The last gear of a boat servo turns the rudder arm and the position sensor; 200,000 a year, its upper end in spray. From the wheel's underside, z 0 (mm), a 9-tooth pinion of module 0.35, shift +0.45, drives it at 31:9 from 7 away, with full teeth up to z 2.8; a 1.5 sensor shaft with a 1.2 flat reaches z 3.2 through a 0.2 washer; a bush bored 5.0 from z 5.1 to 7.15, counterbored 6.6 below, closes over a 4.8 x 1 O-ring. The arm's 20-tooth spline, 4.8 over tips and 4.3 at roots, spans z 7.35 to 9.75, its M2 screw reaches z 6.65, stall is 0.23 N m plus 0.018 of drag, and blocks from z 2.85 at radius 4.2 to 6.3, facing 70° each side of the pinion, must stop it 95° from centre under 0.5 N m.

Torque passes from wheel or stop through the journal to the spline, so I make them one piece. At stall the teeth take 0.248 N m / 5.4 mm = 46 N, about 150 MPa at the root over a 2.6 mm face. Stainless 420 at 50 HRC bears that and resists fresh water; salt spray needs a test. Metal injection moulding forms everything but the thread and the journal's final size.

The wheel is cored 1.8 mm deep, leaving a 0.8 mm web, and the hub stands back 0.2 mm for the washer. The journal is ground to 4.97 mm. A 6.3 mm collar carries the O-ring, which slides down a cone from the spline without being cut.

The stop lug lies opposite the pinion and is 30 degrees wide, so its edges meet the blocks after 95 degrees. It overlaps them by 0.95 mm in height.

The sensor's socket is round at its mouth, to find the shaft, then has a flat that keys it. Between socket and screw hole 1.85 mm stays solid, so water can't pass through.

The part in build123d (millimetres):

```python
"""Output gear."""

from collections import namedtuple
from math import acos, cos, pi, radians, sin, sqrt, tan
from build123d import *

LEAD_IN, FINE_LEAD_IN = 0.3, 0.15
PRESSURE_ANGLE = 20
Teeth = namedtuple("Teeth", "module count shift addendum")
WHEEL_4 = Teeth(0.35, 31, -0.45, 1)
BACKLASH = 0.08  # modules in each mesh, half off each gear
WHEEL_GAP = 0.35
RUNNING_PLAY = 0.03
GEAR_1_FACE, GEAR_2_FACE, GEAR_3_FACE, OUTPUT_FACE = 0.8, 1.0, 1.2, 2.6
OUTPUT_WEB = 0.8
RIM = 0.7
HUB_D = 3.6
WASHER_THICK = 0.2
GEAR_1_Z = 20.1
GEAR_2_Z = GEAR_1_Z + GEAR_1_FACE + WHEEL_GAP
GEAR_3_Z = GEAR_2_Z + GEAR_2_FACE + WHEEL_GAP
OUTPUT_Z = GEAR_3_Z + GEAR_3_FACE + WHEEL_GAP
BUSH_TOP = 31.3
BUSH_BORE = 5
GLAND_Z = 28
COLLAR_D = 6.3
RING_LEAD_IN = 0.7
JOURNAL_D, JOURNAL_TOP = BUSH_BORE - RUNNING_PLAY, BUSH_TOP - 0.1
LUG_R, LUG_HALF_ANGLE, LUG_HEIGHT = (4.2, 5.4), 15, 1.2
SPLINE_TEETH = 20
SPLINE_D = 4.8
SPLINE_ROOT_D = 4.3
SPLINE_TOP = 33.9
HORN_SCREW_D = 2
TAP_DRILL_D, TAP_DEPTH, TAP_DRILL_DEPTH = 1.6, 3.8, 4.5  # M2
SOCKET_DEPTH, SOCKET_ROUND, SOCKET_PLAY = 3.4, 1.2, 0.02  # for the potentiometer's shaft: round at the mouth, then with a flat
POT_SHAFT_D = 1.5
POT_SHAFT_FLAT = 1.2
UP = (Align.CENTER, Align.CENTER, Align.MIN)
DOWN = (Align.CENTER, Align.CENTER, Align.MAX)


def level(z):
    return Plane.XY.offset(z)


def polar(r, angle):
    return r * cos(angle), r * sin(angle)


def tip_r(teeth):
    return teeth.module * (teeth.count / 2 + teeth.shift + teeth.addendum)


def root_r(teeth):
    return teeth.module * (teeth.count / 2 + teeth.shift - 1.25)


def involute(teeth, z, turn=0):
    """A spur gear's outline at height z, with round roots and one tooth at the angle turn."""
    alpha, pitch = radians(PRESSURE_ANGLE), 2 * pi / teeth.count
    base = teeth.module * teeth.count / 2 * cos(alpha)
    start = max(base, root_r(teeth) + 0.2 * teeth.module)
    at_base = (pi / 2 + 2 * teeth.shift * tan(alpha) - BACKLASH / 2) / teeth.count + tan(alpha) - alpha
    radii = [start + (tip_r(teeth) - start) * (k / 4) ** 1.5 for k in range(5)]
    flank = [(r, at_base - sqrt((r / base) ** 2 - 1) + acos(base / r)) for r in radii]
    with BuildSketch() as outline:
        with BuildLine():
            for k in range(teeth.count):
                middle = radians(turn) + k * pitch
                rising = [polar(r, middle - half) for r, half in flank]
                falling = [polar(r, middle + half) for r, half in reversed(flank)]
                Spline(rising)
                ThreePointArc(rising[-1], polar(tip_r(teeth), middle), falling[0])
                Spline(falling)
                ThreePointArc(falling[-1], polar(root_r(teeth), middle + pitch / 2), polar(start, middle + pitch - flank[0][1]))
        make_face()
    return Pos(0, 0, z) * outline.sketch


def serration(z, play=0):
    """The spline between output gear and horn."""
    pitch = 2 * pi / SPLINE_TEETH
    tooth = [(SPLINE_ROOT_D, -0.42), (SPLINE_D, -0.12), (SPLINE_D, 0.12), (SPLINE_ROOT_D, 0.42)]
    with BuildSketch(level(z)) as outline:
        Polygon(*[polar((d + play) / 2, (k + part) * pitch) for k in range(SPLINE_TEETH) for d, part in tooth], align=None)
    return outline.sketch


def sector(radii, start, end, z, x=0):
    """Part of a ring about (x, 0), between two angles."""
    inner, outer = ([polar(r, radians(a)) for a in (start, (start + end) / 2, end)] for r in radii)
    with BuildSketch(Plane(origin=(x, 0, z))) as outline:
        with BuildLine():
            Line(inner[0], outer[0])
            ThreePointArc(*outer)
            Line(outer[2], inner[2])
            ThreePointArc(*reversed(inner))
        make_face()
    return outline.sketch


def lead_in(d, z, up=True, size=LEAD_IN):
    """The chamfer at the mouth of a hole at height z; up: the mouth opens upward."""
    with BuildPart() as cone:
        with Locations((0, 0, z)):
            if up:
                Cone(d / 2, d / 2 + size, size, align=DOWN)
            else:
                Cone(d / 2 + size, d / 2, size, align=UP)
    return cone.part


def end_chamfer(d, z, size, up=True):
    """What a chamfer takes off the end of a shaft or pinion at height z; up: it is the upper end."""
    way = 1 if up else -1
    with BuildPart() as ring:
        with BuildSketch(Plane.XZ):
            corners = [(d / 2 - size, z), (d / 2 + 0.1, z - way * (size + 0.1)), (d / 2 + 0.1, z)]
            Polygon(*corners[::way], align=None)
        revolve(axis=Axis.Z)
    return ring.part


def coring(wheel, depth):
    """The recess under a wheel, between hub and rim; the mould's gate lies in it, clear of all that runs"""
    with BuildPart() as recess:
        with BuildSketch():
            Circle(root_r(wheel) - RIM)
            Circle(HUB_D / 2, mode=Mode.SUBTRACT)
        extrude(amount=depth, taper=3)
    return recess.part


collar, journal_top, top = (z - OUTPUT_Z for z in (GLAND_Z, JOURNAL_TOP, SPLINE_TOP))
socket_d = POT_SHAFT_D + SOCKET_PLAY
with BuildPart() as gear:
    extrude(involute(WHEEL_4, 0), amount=OUTPUT_FACE)
    add(coring(WHEEL_4, OUTPUT_FACE - OUTPUT_WEB), mode=Mode.SUBTRACT)
    # the hub stands back by the thrust washer
    Cylinder(root_r(WHEEL_4) - 2 * RIM, WASHER_THICK, align=UP, mode=Mode.SUBTRACT)
    # the O-ring's collar, the journal with its cone for the ring, stop lug and spline
    with Locations((0, 0, OUTPUT_FACE)):
        Cylinder(COLLAR_D / 2, collar - OUTPUT_FACE, align=UP)
        Cylinder(JOURNAL_D / 2, journal_top - OUTPUT_FACE, align=UP)
    with Locations((0, 0, journal_top)):
        Cone(JOURNAL_D / 2, SPLINE_ROOT_D / 2 + 0.05, RING_LEAD_IN, align=UP)
    extrude(sector(LUG_R, 180 - LUG_HALF_ANGLE, 180 + LUG_HALF_ANGLE, OUTPUT_FACE), amount=LUG_HEIGHT, dir=(0, 0, 1))
    extrude(serration(journal_top), amount=top - journal_top)
    add(end_chamfer(SPLINE_D, top, LEAD_IN), mode=Mode.SUBTRACT)
    # blind thread of the horn screw, and the socket of the potentiometer's shaft
    with Locations((0, 0, top)):
        Hole(HORN_SCREW_D / 2, TAP_DEPTH)
        Hole(TAP_DRILL_D / 2, TAP_DRILL_DEPTH)
    add(lead_in(HORN_SCREW_D, top, size=FINE_LEAD_IN), mode=Mode.SUBTRACT)
    Cylinder(socket_d / 2, SOCKET_DEPTH, align=UP, mode=Mode.SUBTRACT)
    with Locations((0, POT_SHAFT_FLAT + SOCKET_PLAY - socket_d / 2, SOCKET_ROUND)):
        Box(socket_d, socket_d / 2, SOCKET_DEPTH - SOCKET_ROUND, align=(Align.CENTER, Align.MIN, Align.MIN))
    add(lead_in(socket_d, WASHER_THICK, up=False, size=FINE_LEAD_IN), mode=Mode.SUBTRACT)

result = gear.part
```
